- One of two parallel side plates, 90 mm apart, that make a boom arm. 120 a year.
- Datum: the boom's pivot axis; x toward the tip, z up, boom level.
- Round bosses of 80 mm pass through both plates at x 0 and x 1,595.
- A lift cylinder's 40 mm pin goes through at (817, -142). It bears on this plate with 35 kN, and its retaining plate has an M10 bolt 50 mm from the pin.
- If the tip is blocked, it pushes back on this plate with 8 kN.
- Two 90 mm wide strips close the arm, at z 73 to 81 and -62 to -54.
- A 139.7 mm cross tube meets some of the plates at (885, -45).
- A levelling link passes above; keep below z 150.
- Rain, heat, road salt.

Bending is greatest at the cylinder pin and falls toward both ends, so the plate's depth does the same. The top edge stays straight at z 85. The lower edge bellies down to about -203 under the pin, then rises to a slim nose.

The hardest-worked section lies where the belly ends, 1,090 mm from the pivot. There the plate is 180 mm deep, and the blocked tip gives 8 × 0.505 = 4.0 kN·m. With 10 mm of S355 that is 4.0 × 10⁶ / (10 × 180² / 6) = 74 MPa. The cylinder's pin bears with 35,000 / (40 × 10) = 87 MPa.

It is laser-cut flat. The boss holes are 80.2 mm, so the bosses slip in and are welded round. The edges stand a few millimetres past the upper strip, which leaves room for its weld. Large radii at the belly avoid a notch where the stress is highest.

CAD program (CadQuery, mm):

```python
"""Arm side. Drawn from the boom's pivot with the tip toward -x and y up; z runs through the plate's thickness."""

import math
import cadquery as cq

PIN_D = 40
BOSS_D = 80
KEEPER_REACH = 50
WELD_GAP = 0.2
BOOM_L = 1595
LIFT_LUG = (-817, -142)
ARM_T = 10
ARM_SIDE = [(85, 85, 80), (85, -100, 80), (-810, -208, 150), (-1090, -92, 200), (-BOOM_L - 75, -74, 70), (-BOOM_L - 75, 85, 70)]


def outline(points, thickness):
    """A plate with a closed outline; a third number rounds that corner."""
    plate = cq.Workplane("XY").polyline([p[:2] for p in points]).close().extrude(thickness)
    for x, y, *radius in points:
        if radius:
            corner = cq.selectors.NearestToPointSelector((x, y, thickness / 2))
            plate = plate.edges(corner).fillet(radius[0])
    return plate


def holes(plate, d, centres):
    return plate.faces(">Z").workplane(origin=(0, 0, 0)).pushPoints(centres).hole(d)


def polar(radius, angle):
    return radius * math.cos(math.radians(angle)), radius * math.sin(math.radians(angle))


def plus(a, b):
    return a[0] + b[0], a[1] + b[1]


def pin_seat(plate, centre, keeper_angle, d=PIN_D):
    """A reamed pin hole, and the hole for its keeper's bolt."""
    plate = holes(plate, d, [centre])
    return holes(plate, 10, [plus(centre, polar(KEEPER_REACH, keeper_angle))])


arm = outline(ARM_SIDE, ARM_T)
arm = holes(arm, BOSS_D + WELD_GAP, [(0, 0), (-BOOM_L, 0)])
arm = pin_seat(arm, LIFT_LUG, 20)

result = arm
```
